Front jaw of a clamp for 0.5 to 1.5 mm sheet; 1,000 a year. Datum: pivot axis on the centre plane; x back, y across, z up.

It turns on an 8 mm pin; the yoke wall is at y 12.3 and the yoke's floor at x 51.8, with 5.2 mm radius corners between them. The opposing jaw keeps below y −5.6, except its 13 mm hub, which reaches the centre plane, and its head, behind x −32 above z 15. The drive's head fills y ±5.15 and z ±6.5, from 5.5 mm ahead of the roller's axis backward; the jaw passes it as it opens.

A 9.25 mm roller (y 5.3 to 12.3) moves the jaw: closed at x 34.9, 50° open at 15.7, 85° at 12.7. Air may pull it to 36.1. The grip must hold without air; drive friction counts 1.15 × 0.07.

The tip, with a 16.15 mm channel 19 long and an M8 screw, seats at x −54.7, z 27, and takes 2,000 N forward. A 12 mm wide stop with an M6 screw fits at x, z (−26.3, −17.5), pointing 15° below +x, or at (−47.2, −13.6), 49° below; floor y −3.2.

The roller path decides the tail. To hold without air its slope must stay under 1.15 × 0.07 = 0.0805, so the slot starts with a 4.6° ramp, 10.5 mm long. A knee and two arcs then swing the jaw to 85°. The slot is 9.5 wide, and its line is offset by half the play, so that the closing wall touches the roller when the tips meet.

The tail fills y 5.6 to 12.15, between drive and yoke wall. Ahead of the pivot the jaw thickens into a bow that dips round the panel's edge in a 16 mm radius throat and brings the head to the centre plane. A web ties the bow to the hub.

The tip's notch is 19.18 long between two lips, which take loads along z off the screw; the sides of the tip's channel take those along y. Both stop slots are cut into the bow's side.

This shape wastes most of a solid block, so it is investment cast. Casting alone can't hold the 0.03 mm play on the pin, the 0.25 mm on the roller, the 0.15 mm in the tip's channel or the 0.15 mm gap at the yoke wall, so the holes, the slots, the tip's seat, the head's sides within the channel and the faces beside yoke, drive and opposing hub are cast with stock and machined. 42CrMo4 can be hardened where the roller bears.

The part in FreeCAD (millimetres):

```python
"""Jaw A."""

import FreeCAD as App
import Part
from FreeCAD import Vector
from math import copysign, cos, degrees, hypot, pi, radians, sin, tan

YOKE_GAP = 24.6
LEAD_IN = 0.4
PIVOT_D = 8.0
PIN_PLAY = 0.03
PIN_CLOSED_X = 34.9
OVERTRAVEL = 1.2  # air draws the piston this much further, into the play and spring of the jaws
BUSHING_D = 9.25
CAM_W = 9.5
CAM_EDGE = 0.25
LOCK_ANGLE, LOCK_L, LOCK_R, CAM_KNEE_R = 4.6, 10.5, 350.0, 6.25
CAM_KNEE_TURN, CAM_SWING = 58.5, [(18.5, 42.0), (14.0, 43.0)]  # radius and turn of two arcs; the pressure angle is 73 degrees at most
CLOSED_OVERRUN = 2.0
OPENING, WIDE_OPENING = 50.0, 85.0  # with the stop block in its inner and its outer seat
FLANK_OUT, FLANK_IN, HUB_D, HUB_GAP, TAIL_X = 12.15, 5.6, 13.0, 0.1, 47.3
GRIP_X, GRIP_Z, SEAT_GAP = -41.2, 27.0, 27.0
SEAT_W = 16.0
SEAT_L = 19.18
LIP_H = 4.0
A_TOP = 40.3
A_FRONT_X, A_BOTTOM, A_BOW_R, A_THROAT_Z, A_THROAT_R, A_TAIL_TOP = -64.5, -32.3, 41.0, -7.3, 16.0, 13.2
A_BEVEL_X, A_SPINE_W, A_BOW_Y, A_FLANK_X = -59.0, 10.0, -5.0, -30.0
A_BOW_END_X, A_ROOT_R, A_WEB_Y = -8.8, 8.0, 1.2  # the thick bow runs on round the throat, and a web ties it to the hub
FIN_ANGLE = 55.0
FIN_L = 61.7
CAST_R = 0.8
STOP_SCREW = (-26.3, -17.5)
WIDE_PAD_RADIUS, FIN_YIELD = 44.5, 1.2  # the outer seat leaves the bow's inner rim whole, and allows for the degrees of play in jaw B's cam
STOP_W = 12.0
STOP_BACK = 12.5
STOP_PLAY = 0.4
STOP_FLOOR_Y = -3.2
STOP_SLOT_R = 3.2
CAM_PLAY = CAM_W - BUSHING_D
SEAT_A_X = GRIP_X - SEAT_GAP / 2
SEAT_LOW = GRIP_Z - SEAT_L / 2
PAD_LINE = 180 + (180 - FIN_ANGLE - OPENING)  # the radial line that the pad's face lies on when closed
STOP_REACH = STOP_SCREW[0] * sin(radians(PAD_LINE)) - STOP_SCREW[1] * cos(radians(PAD_LINE))


def polar(radius, angle, start=(0, 0)):
    return start[0] + radius * cos(radians(angle)), start[1] + radius * sin(radians(angle))


WIDE_LINE = PAD_LINE - (WIDE_OPENING - OPENING - FIN_YIELD)
STOP_SEATS = [(STOP_SCREW, PAD_LINE + 90), (polar(STOP_REACH, WIDE_LINE - 90, polar(WIDE_PAD_RADIUS, WIDE_LINE)), WIDE_LINE + 90)]


def side(y):
    """The plane at y, drawn in x and z; it faces the near side."""
    return App.Placement(Vector(0, y, 0), App.Rotation(Vector(1, 0, 0), 90))


def rounded(corners, plane=App.Placement()):
    """A face from its corners (u, v, radius)."""
    points = [Vector(u, v, 0) for u, v, _ in corners]
    edges, ends = [], []
    for i, corner in enumerate(points):
        radius = corners[i][2]
        back = (points[i - 1] - corner).normalize()
        onward = (points[(i + 1) % len(points)] - corner).normalize()
        trim = radius / tan(back.getAngle(onward) / 2)
        first, last = corner + back * trim, corner + onward * trim
        if radius:
            middle = corner + (back + onward).normalize() * (hypot(trim, radius) - radius)
            edges.append(Part.Arc(first, middle, last).toShape())
        ends.append((first, last))
    for i in range(len(ends)):
        edges.append(Part.makeLine(ends[i - 1][1], ends[i][0]))
    face = Part.Face(Part.Wire(Part.sortEdges(edges)[0]))
    return face.transformed(plane.toMatrix())


def mirrored(upper):
    """The corners of an outline that is symmetric about its first axis."""
    return upper + [(u, -v, r) for u, v, r in reversed(upper)]


def bend(place, heading, radius, turn):
    """An arc (centre, radius, first angle, turn) that leaves a place along a heading, then its end and the heading there. A right turn has a negative radius."""
    radius = copysign(radius, turn)
    centre = polar(radius, heading + 90, place)
    return (centre, radius, heading - 90, turn), polar(radius, heading + turn - 90, centre), heading + turn


def locking_ramp(hand):
    """From the slot's closed end to its knee; hand is 1 for jaw A and -1 for jaw B. The line lies off the axis by half the play: closed, the bushing bears on its wall."""
    closed = (PIN_CLOSED_X, hand * CAM_PLAY / 2)
    start = polar(OVERTRAVEL + CLOSED_OVERRUN, hand * LOCK_ANGLE, closed)
    ramp, end, way_on = bend(closed, 180 + hand * LOCK_ANGLE, LOCK_R, -hand * degrees(LOCK_L / LOCK_R))
    return start, ramp, end, way_on


def cam_line_a():
    """The driver pin's way through jaw A: the locking ramp, a knee, and the swing to the wide opening."""
    start, ramp, end, way_on = locking_ramp(1)
    arcs = [ramp]
    for radius, turn in [(CAM_KNEE_R, CAM_KNEE_TURN)] + [(r, -t) for r, t in CAM_SWING]:
        arc, end, way_on = bend(end, way_on, radius, turn)
        arcs.append(arc)
    return start, arcs


def cam_slot(line):
    start, arcs = line

    def point(radius, angle, centre):
        return Vector(*polar(radius, angle, centre), 0)

    def arc_edge(centre, radius, angle, turn):
        return Part.Arc(*[point(radius, angle + turn * t, centre) for t in (0, 0.5, 1)]).toShape()

    first_centre, first_radius, first_angle, _ = arcs[0]
    last_centre, last_radius, last_angle, last_turn = arcs[-1]
    end_angle = last_angle + last_turn
    end = polar(last_radius, end_angle, last_centre)
    edges = [arc_edge(start, CAM_W / 2, first_angle, -180), arc_edge(end, CAM_W / 2, end_angle, 180)]
    for offset in (CAM_W / 2, -CAM_W / 2):
        edges.append(Part.makeLine(point(offset, first_angle, start), point(first_radius + offset, first_angle, first_centre)))
        edges += [arc_edge(centre, radius + offset, angle, turn) for centre, radius, angle, turn in arcs]
    return Part.Face(Part.Wire(Part.sortEdges(edges)[0]))


def stop_slot(screw, heading):
    half = (STOP_W + STOP_PLAY) / 2
    seat = App.Placement(Vector(*screw, 0), App.Rotation(Vector(0, 0, 1), heading))
    return rounded(mirrored([(-STOP_BACK - 2, half, STOP_SLOT_R), (STOP_REACH + STOP_SLOT_R, half, STOP_SLOT_R)]), side(STOP_FLOOR_Y) * seat)


def tip_seat(seat_x):
    """The notch between the two lips that takes a tip."""
    toward = 1 if seat_x < GRIP_X else -1
    middle_x = seat_x + toward * LIP_H
    return Part.makeBox(2 * LIP_H, YOKE_GAP, SEAT_L, Vector(middle_x - LIP_H, -YOKE_GAP / 2, SEAT_LOW))


def cast_edges(form):
    """The sharp edges of a jaw's form, which the die rounds."""
    def sharp(edge):
        middle = edge.valueAt((edge.FirstParameter + edge.LastParameter) / 2)
        first, second = [f.normalAt(*f.Surface.parameter(middle)) for f in form.Faces if any(edge.isSame(e) for e in f.Edges)]
        return abs(first.dot(second)) < cos(radians(40))
    return [e for e in form.Edges if sharp(e)]


def jaw_room(outline, floor_y):
    """What is taken off the near side of jaw A, with a cast radius at its floor."""
    room = outline.transformed(side(floor_y).toMatrix()).extrude(Vector(0, -YOKE_GAP, 0))
    floor = max(room.Faces, key=lambda f: f.CenterOfMass.y)
    return room.makeFillet(CAST_R, floor.Edges)


def jaw_a_form():
    """Jaw A without its cut features: a thin tail beside the driver, a thick bow, and the head on the centre line."""
    lip, half = SEAT_A_X + LIP_H, SEAT_W / 2
    profile = [(lip, A_TOP, 0), (A_BEVEL_X + 0.5, A_TOP, 2), (A_FRONT_X, A_TOP - 5, 2), (A_FRONT_X, A_BOTTOM, A_BOW_R), (-7, A_BOTTOM, 20),
               (26, -23, 30), (TAIL_X, -9, 10), (TAIL_X, A_TAIL_TOP, 9), (-12, A_TAIL_TOP, 8), (-14, A_THROAT_Z, A_ROOT_R), (lip, A_THROAT_Z, A_THROAT_R)]
    far_blend = [(A_FRONT_X - 1, half, 0), (lip + 3, half, 10), (A_FLANK_X, FLANK_OUT, 10), (FIN_L, FLANK_OUT, 0), (FIN_L, YOKE_GAP, 0), (A_FRONT_X - 1, YOKE_GAP, 0)]
    near_blend = [(-half, FIN_L, 0), (-half, SEAT_LOW - 5, 20), (A_BOW_Y, A_THROAT_Z + 2, 20), (A_BOW_Y, -FIN_L, 0), (-YOKE_GAP, -FIN_L, 0), (-YOKE_GAP, FIN_L, 0)]
    # the bevels pass through the spine's edges and run on in front of it
    bevels = mirrored([(2 * A_FRONT_X - A_BEVEL_X, A_SPINE_W - half, 0), (A_BEVEL_X + 11, half + 6, 0), (FIN_L, half + 6, 0)])
    hub, behind = HUB_D / 2, [(A_BOW_END_X, -FIN_L, 0), (FIN_L, -FIN_L, 0), (FIN_L, A_TOP, 0), (-22, A_TOP, 0)]
    half_hub = Part.Face(Part.Wire([
        Part.Arc(Vector(0, hub, 0), Vector(hub, 0, 0), Vector(0, -hub, 0)).toShape(),
        Part.makeLine(Vector(0, -hub, 0), Vector(0, hub, 0)),
    ]))
    beside_tail = rounded([(-22, hub, 0), (0, hub, 0), (0, -hub, 0), (A_BOW_END_X, -hub, 2.5), *behind]).cut(half_hub).Faces[0]
    beside_web = rounded([(-22, 12, 5), (A_BOW_END_X, 0, 8), *behind])
    rooms = [jaw_room(beside_tail, FLANK_IN), jaw_room(beside_web, A_WEB_Y)]

    below = App.Placement(Vector(0, 0, -FIN_L), App.Rotation())
    across = App.Placement(Vector(A_FLANK_X, 0, 0), App.Rotation(Vector(1, 1, 1), 120))  # drawn in y and z
    far_side = rounded(far_blend, below).extrude(Vector(0, 0, 2 * FIN_L))
    near_side = rounded(near_blend, across).extrude(Vector(-FIN_L, 0, 0))
    # behind the throat the bow passes jaw B
    passage = Part.makeBox(2 * FIN_L, YOKE_GAP + A_BOW_Y, 2 * FIN_L, Vector(A_FLANK_X, -YOKE_GAP, -FIN_L))
    near_side = near_side.fuse(passage).removeSplitter()

    jaw = rounded(profile, side(SEAT_W)).extrude(Vector(0, -2 * SEAT_W, 0))
    jaw = jaw.cut(far_side).cut(near_side).removeSplitter()
    jaw = jaw.makeFillet(CAST_R, cast_edges(jaw))
    jaw = jaw.common(rounded(bevels, below).extrude(Vector(0, 0, 2 * FIN_L)))
    jaw = jaw.cut(rooms).removeSplitter()
    boss = Part.makeCylinder(hub - LEAD_IN, A_WEB_Y - HUB_GAP / 2, Vector(0, HUB_GAP / 2, 0), Vector(0, 1, 0))
    return jaw.fuse(boss).removeSplitter()


form = jaw_a_form()
seat_x = SEAT_A_X
cam_line = cam_line_a()
flank_y = FLANK_OUT
stop_seats = STOP_SEATS

slot = cam_slot(cam_line).transformed(side(YOKE_GAP).toMatrix())
piece = form.cut(tip_seat(seat_x))
piece = piece.cut(slot.extrude(Vector(0, -2 * YOKE_GAP, 0)))
flank = max([f for f in piece.Faces if f.BoundBox.YMin > flank_y - 0.01], key=lambda f: f.Area)
slot_rim = [w for w in flank.Wires if not w.isSame(flank.OuterWire)][0]
piece = piece.makeChamfer(CAM_EDGE, slot_rim.Edges)

holes = [((0, 0), (PIVOT_D + PIN_PLAY) / 2)] + [(screw, 6 / 2) for screw, _ in stop_seats]
for (x, z), radius in holes:
    piece = piece.cut(Part.makeCylinder(radius, 2 * YOKE_GAP, Vector(x, -YOKE_GAP, z), Vector(0, 1, 0)))
pivot_rims = [e for e in piece.Edges if len(e.Vertexes) == 1 and abs(e.Length - pi * (PIVOT_D + PIN_PLAY)) < 0.01]
piece = piece.makeChamfer(LEAD_IN, pivot_rims)

for screw, heading in stop_seats:
    piece = piece.cut(stop_slot(screw, heading).extrude(Vector(0, -SEAT_W, 0)))
piece = piece.cut(Part.makeCylinder(8 / 2, -2 * GRIP_X, Vector(2 * GRIP_X, 0, GRIP_Z), Vector(1, 0, 0)))

result = piece.removeSplitter()
Part.show(result)
```
